This tube carries 6 m³/h from a pool cleaner's beating rubber inlet to its hose swivel. Distances are from its inlet end.

- Rubber: grips 31 mm outside over the first 18 mm, with a recess for a 32.8 mm bead from 11 to 15 mm.
- Nut: comes over the outlet end and stops at 42 mm; 17 mm long, bore 35, pitch 3, crests 32.2 mm. Four grooves in it, 3.4 mm wide, reach 38.6 mm diameter.
- Securing clip: bore 30.1, 5 mm wide, right behind the nut.
- Body neck: guide bore 39.1 mm at 190, narrowing to 38.6 at 215. Two bosses leave 30.6 mm between them from 206 to 215.
- Swivel: running joint from 215 to 219 mm, which sand should not reach; its bore narrows from 34.8 to 33 mm at 270.
- Axial load 35 N toward the outlet.
- No unscrewing moulds. 40,000 a year.

The tube is 250 mm long, so the dirty water leaves it some 30 mm past the swivel's running joint.

A bore this long needs draft, so two cores meet in a throat 168 mm from the inlet. The bore goes from 28.2 to 25 mm and opens again to 26.6 mm. A split cavity forms the outside, including the thread, without unscrewing.

The nut stops on a shoulder 38 mm across and 2 mm thick, which also passes the 35 N to it. The thread is 34.5 mm outside and 1.4 mm deep. Beyond it everything stays within 31.7 mm, so the nut slides past, except for four guide fins. These are 37.9 mm across and 2 mm thick, to fit the nut's grooves, and run about 0.5 mm a side clear in the neck.

The clip's groove leaves a wall of 1.5 mm. ABS will do, since the tube sits in the shade.

The model, in CadQuery:

```python
"""Inner tube. It stands along z with its inlet end at z = 122, so take 122 off a height here to get the distance from the inlet."""

import math
import cadquery as cq

DRAFT = math.tan(math.radians(0.6))
TUBE_R, TUBE_TOP_R, TUBE_FROM, TUBE_TO = 15.5, 14.8, 122, 372
TUBE_BORE_R, TUBE_THROAT_Z = 14.1, 290
BEAD_R, BEAD_Z, BEAD_L = 16.4, 133, 4
THREAD_D, THREAD_PITCH, THREAD_FROM, THREAD_TO = 35, 3, 164, 181
THREAD_DEPTH, THREAD_FLANK, THREAD_PLAY, THREAD_START = 1.4, math.tan(math.radians(15)), 0.25, 166.5
TUBE_SHOULDER_R, TUBE_SHOULDER_T = 19, 2  # the nut is tightened on it, which sets the length of the diaphragm
GUIDE_FIN_R, GUIDE_FIN_T, GUIDE_FIN_FROM, GUIDE_FIN_TO = 19, 2, 307, 325
C_CLIP_Z = 181.3
C_CLIP_W = 5
C_GROOVE_R = 15
THREAD_CREST_R = THREAD_D / 2 - THREAD_PLAY
THREAD_ROOT_R = THREAD_CREST_R - THREAD_DEPTH


def tube_bead():
    return [(TUBE_R, BEAD_Z), (BEAD_R, BEAD_Z + BEAD_L - 1.5), (BEAD_R, BEAD_Z + BEAD_L - 0.5), (TUBE_R, BEAD_Z + BEAD_L)]


def tube_bore():
    throat = TUBE_BORE_R - (TUBE_THROAT_Z - TUBE_FROM) * DRAFT * 0.9
    return [(TUBE_BORE_R, TUBE_FROM), (throat, TUBE_THROAT_Z), (throat + (TUBE_TO - TUBE_THROAT_Z) * DRAFT * 0.9, TUBE_TO)]


def thread_turn(inner, outer, z, play=0):
    """One turn of the thread's groove between two radii, from +y at the height z. Less the play, it is the ridge of the nut."""
    pitch_r = THREAD_ROOT_R + THREAD_DEPTH / 2
    low, high = (THREAD_PITCH / 4 + 0.05 + (r - pitch_r) * THREAD_FLANK - play / 2 for r in (inner, outer))
    helix = cq.Wire.makeHelix(THREAD_PITCH, THREAD_PITCH, pitch_r, center=cq.Vector(0, 0, z))
    return (
        cq.Workplane("XZ")
        .polyline([(inner, z - low), (outer, z - high), (outer, z + high), (inner, z + low)])
        .close()
        .sweep(helix, isFrenet=True)
        .rotate((0, 0, 0), (0, 0, 1), 90)
    )


def make_inner_tube():
    r, under, clip_to = THREAD_CREST_R, THREAD_FROM - TUBE_SHOULDER_T, C_CLIP_Z + C_CLIP_W + 0.2
    # above the thread nothing but the fins stands out past its root, so the nut passes with THREAD_PLAY a side
    tube = (
        cq.Workplane("XZ")
        .polyline([(TUBE_R - 0.4, TUBE_FROM), (TUBE_R, TUBE_FROM + 1), *tube_bead(), (TUBE_R, under), (TUBE_SHOULDER_R, under + 0.3),
                   (TUBE_SHOULDER_R, THREAD_FROM - 0.03), (r, THREAD_FROM), (r, THREAD_TO - THREAD_DEPTH), (THREAD_ROOT_R - 0.2, THREAD_TO),
                   (C_GROOVE_R, THREAD_TO + 0.1), (C_GROOVE_R, clip_to), (THREAD_ROOT_R, clip_to + 0.05), (THREAD_ROOT_R, clip_to + 1),
                   (TUBE_R, clip_to + 3), (TUBE_TOP_R, TUBE_TO - 1), (TUBE_TOP_R - 0.4, TUBE_TO), *tube_bore()[::-1]])
        .close()
        .revolve(360, (0, 0, 0), (0, 1, 0))
        .edges(cq.selectors.NearestToPointSelector((0, 0, under)))
        .fillet(0.8)
    )
    for k in range(math.ceil((THREAD_TO - THREAD_START) / THREAD_PITCH) + 1):
        tube = tube.cut(thread_turn(THREAD_ROOT_R, r + 0.3, THREAD_START + k * THREAD_PITCH))
    # four fins that centre it in the neck
    fin = (
        cq.Workplane("XZ")
        .polyline([(TUBE_TOP_R - 0.3, GUIDE_FIN_FROM), (GUIDE_FIN_R - 0.05, GUIDE_FIN_FROM + 3), (GUIDE_FIN_R - 0.05, GUIDE_FIN_TO - 3),
                   (TUBE_TOP_R - 0.3, GUIDE_FIN_TO)])
        .close()
        .extrude(GUIDE_FIN_T / 2, both=True)
    )
    for k in range(4):
        tube = tube.union(fin.rotate((0, 0, 0), (0, 0, 1), 90 * k))
    return tube


result = make_inner_tube()
```
